Please design the upper end of an air cylinder that hangs in a gimbal; 25 a year. Heights are measured down from the gimbal's centre.

- Gimbal ring: pivots along y, 8 mm shoulder screws with M6 ends. The ring's bush flanges face inward 33.2 mm from the centre.
- A 25 mm universal joint swings 33° at the centre; its lower hub ends at 28.
- From the hub comes a 12 mm shaft turning at 600 rpm. It runs in a 6001 bearing with its top at 35.3 and a 12 x 20 x 5 pressure seal from 47 to 52.
- Barrel: 45 mm outside, 40 mm bore, top face at 88, with an M42x1 thread in its first 9 mm.
- At the top of the stroke, a 24 mm sleeve on the piston rod rises around the shaft to 54.5.
- Air at 5 bar arrives from +y at 58 through a G1/8 elbow.

Thrust is 630 N, upward into the pivots.

Bearing, seal, thread and spigot must share one axis, so the head is turned from 6061, from both ends; the ears are then milled from both sides.

The ears are 14 mm wide, 8 mm thick and 50 mm apart inside, which clears the joint. Each takes 314 N about 10 mm outside its middle: 3.1 Nm, or some 24 MPa with the direct load. Their M6 threads take the shoulder screws.

The bearing sits under a circlip, above the seal, so compressed air never reaches it. Below the seal, a 28 mm chamber leads the air from the side port around the shaft and down into the barrel. It also clears the rod's sleeve by 2 mm all round.

The M42x1 thread is followed by a 39.9 mm spigot with an O-ring groove. The seal thus lies below the thread, in the full bore, and the thread stays out of the pressure.

The part in build123d (millimetres):

```python
"""Barrel head. z = 0 is the gimbal's centre and z points up, so the brief's heights are negative here."""

from collections import namedtuple
from build123d import *

Bore = namedtuple("Bore", "kind at along d depth through", defaults=(False,))  # kind: drill, sunk, flat, ream or tap
SOUTH = (0, -1, 0)
G18, G14 = 9.73, 13.16  # ISO 228 G1/8 and G1/4
PITCH = {3: 0.5, 4: 0.7, 5: 0.8, 6: 1, 8: 1.25, G18: 0.907, 10: 1.5, 12: 1.75, G14: 1.337}  # ISO 261 coarse
TAP_DRILL = {3: 2.5, 4: 3.3, 5: 4.2, 6: 5, 8: 6.8, G18: 8.8, 10: 8.5, 12: 10.2}
TAP_RUNOUT, REAM_RUNOUT = 3, 1  # pitches past the tap; mm past the reamer
LEAD_IN, MOUTH = 0.5, 0.3  # chamfers on seats and spigots, and on reamed holes
SEAT = 0.01


def ream_drill(d):
    return round(d - (0.2 if d <= 13 else 0.5), 1)


EAR_IN, EAR_OUT, EAR_R = 25, 33, 7
BARREL_D = 45
BARREL_BORE = 40
BARREL_TOP = -88
CAP_THREAD = 42
CAP_THREAD_LENGTH = 9
CAP_RELIEF = 2
SPIGOT_LENGTH = 19
CAP_SEAL_AT, CAP_SEAL_W, CAP_SEAL_ROOT, SPIGOT_D = 14, 2.5, 36.8, 39.9  # for an O-ring 36 x 2
HEAD_D, HEAD_FLOOR, HEAD_WING, HEAD_NECK, HEAD_FILLET, HEAD_END = 68, -32, -41, -50, 6.5, BARREL_TOP - SPIGOT_LENGTH
Bearing = namedtuple("Bearing", "bore d w")
HEAD_BEARING, BEARING_LAND, BEARING_COLLAR = Bearing(12, 28, 8), 24, 16  # 6001
CLIP_GROOVE = 29.4
CLIP_GROOVE_W = 1.3
HEAD_BEARING_Z = HEAD_FLOOR - 2 - CLIP_GROOVE_W
HEAD_SEAL_D, HEAD_SEAL_W, HEAD_SEAL_Z, HEAD_CHAMBER, HEAD_PORT_Z, SPOT_FACE = 20, 5, -47, 28, -58, 1.5
HEAD_HOLES = [*(Bore("tap", (0, s * EAR_OUT, 0), (0, -s, 0), 6, EAR_OUT - EAR_IN + 0.5, True) for s in (1, -1)), Bore("flat", (0, BARREL_D / 2, HEAD_PORT_Z), SOUTH, 15.5, SPOT_FACE), Bore("tap", (0, BARREL_D / 2 - SPOT_FACE, HEAD_PORT_Z), SOUTH, G18, 8.5, True)]


def turned(profile):
    """Revolves (radius, z) points about Z."""
    with BuildSketch(Plane.XZ) as section:
        Polygon(*profile, align=None)
    revolve(section.sketch, Axis.Z)


def peg(d, at, along, length, mode=Mode.ADD):
    with Locations(Plane(at, z_dir=along)):
        Cylinder(d / 2, length, align=(Align.CENTER, Align.CENTER, Align.MIN), mode=mode)


def slab(sketch, z0, z1, mode=Mode.ADD, plane=Plane.XY):
    extrude(plane.offset(z0) * sketch, z1 - z0, dir=plane.z_dir, mode=mode)


def mouth(d, at, along, size):
    with Locations(Plane(at, z_dir=along)):
        Cone(d / 2 + size, d / 2, size, align=(Align.CENTER, Align.CENTER, Align.MIN), mode=Mode.SUBTRACT)


def drilled(holes):
    for h in holes:
        peg(h.d, h.at, h.along, h.depth, Mode.SUBTRACT)
        if h.kind == "tap" and not h.through:
            peg(TAP_DRILL[h.d], h.at, h.along, h.depth + TAP_RUNOUT * PITCH[h.d], Mode.SUBTRACT)
        if h.kind == "ream" and not h.through:
            peg(ream_drill(h.d) if h.d > 6 else h.d, h.at, h.along, h.depth + REAM_RUNOUT, Mode.SUBTRACT)
        if h.kind in ("ream", "sunk"):
            mouth(h.d, h.at, h.along, MOUTH if h.kind == "ream" else LEAD_IN)


def ear_outline(r, root, blend, half, end, corner=0):
    """An ear seen along its pin, on a body that is 2 x half wide and runs from root to end."""
    with BuildSketch() as outline:
        with BuildLine():
            Polyline((r, 0), (r, root), (half, root), (half, end), (-half, end), (-half, root), (-r, root), (-r, 0))
            ThreePointArc((-r, 0), (0, -r if root > 0 else r), (r, 0))
        make_face()
        if corner:
            fillet(outline.vertices().filter_by_position(Axis.Y, root, root).sort_by(Axis.X)[::3], corner)
        fillet(outline.vertices().sort_by_distance((0, root, 0))[:2], blend)
    return outline.sketch


def clipped_seat(bearing, mouth_z, face, way, land):
    """A seat for a bearing under a clip, from its mouth to its shoulder; way points inward."""
    r, clip, floor = (bearing.d - SEAT) / 2, face - way * CLIP_GROOVE_W, face + way * bearing.w
    return [(r + LEAD_IN, mouth_z), (r, mouth_z + way * LEAD_IN), (r, clip), (CLIP_GROOVE / 2, clip), (CLIP_GROOVE / 2, face), (r, face), (r, floor), (land / 2, floor)]


HEAD_TOP = EAR_R + 0.5
_spigot = [(BARREL_D, 0), (BARREL_BORE + 0.5, 0), (BARREL_BORE + 0.5, CAP_RELIEF), (CAP_THREAD, CAP_RELIEF), (CAP_THREAD, CAP_THREAD_LENGTH - 1), (SPIGOT_D, CAP_THREAD_LENGTH),
           (SPIGOT_D, CAP_SEAL_AT), (CAP_SEAL_ROOT, CAP_SEAL_AT), (CAP_SEAL_ROOT, CAP_SEAL_AT + CAP_SEAL_W), (SPIGOT_D, CAP_SEAL_AT + CAP_SEAL_W), (SPIGOT_D, SPIGOT_LENGTH - LEAD_IN), (SPIGOT_D - 2 * LEAD_IN, SPIGOT_LENGTH)]
HEAD_OUTSIDE = [(HEAD_D / 2, HEAD_TOP), (HEAD_D / 2, HEAD_WING), (BARREL_D / 2, HEAD_NECK), *((d / 2, BARREL_TOP - z) for d, z in _spigot)]
_relief = HEAD_BEARING_Z - HEAD_BEARING.w - 1.5
HEAD_UPPER_BORE = [(EAR_IN, HEAD_TOP), (EAR_IN, HEAD_FLOOR), *clipped_seat(HEAD_BEARING, HEAD_FLOOR, HEAD_BEARING_Z, -1, BEARING_LAND), (BEARING_LAND / 2, _relief), (BEARING_COLLAR / 2, _relief)]
HEAD_LOWER_BORE = [(HEAD_CHAMBER / 2 + LEAD_IN, HEAD_END), (HEAD_CHAMBER / 2, HEAD_END + LEAD_IN), (HEAD_CHAMBER / 2, HEAD_SEAL_Z - HEAD_SEAL_W), (HEAD_SEAL_D / 2 + LEAD_IN, HEAD_SEAL_Z - HEAD_SEAL_W),
                   (HEAD_SEAL_D / 2, HEAD_SEAL_Z - HEAD_SEAL_W + LEAD_IN), (HEAD_SEAL_D / 2, HEAD_SEAL_Z), (BEARING_COLLAR / 2, HEAD_SEAL_Z)]


def head_outline():
    return ear_outline(EAR_R, HEAD_FLOOR, HEAD_FILLET, BARREL_D / 2 + 0.5, HEAD_END, HEAD_FILLET)


with BuildPart() as part:
    turned(HEAD_OUTSIDE + HEAD_LOWER_BORE + HEAD_UPPER_BORE[::-1])
    slab(head_outline(), -EAR_OUT, EAR_OUT, Mode.INTERSECT, Plane.XZ)
    drilled(HEAD_HOLES)

result = part.part
```
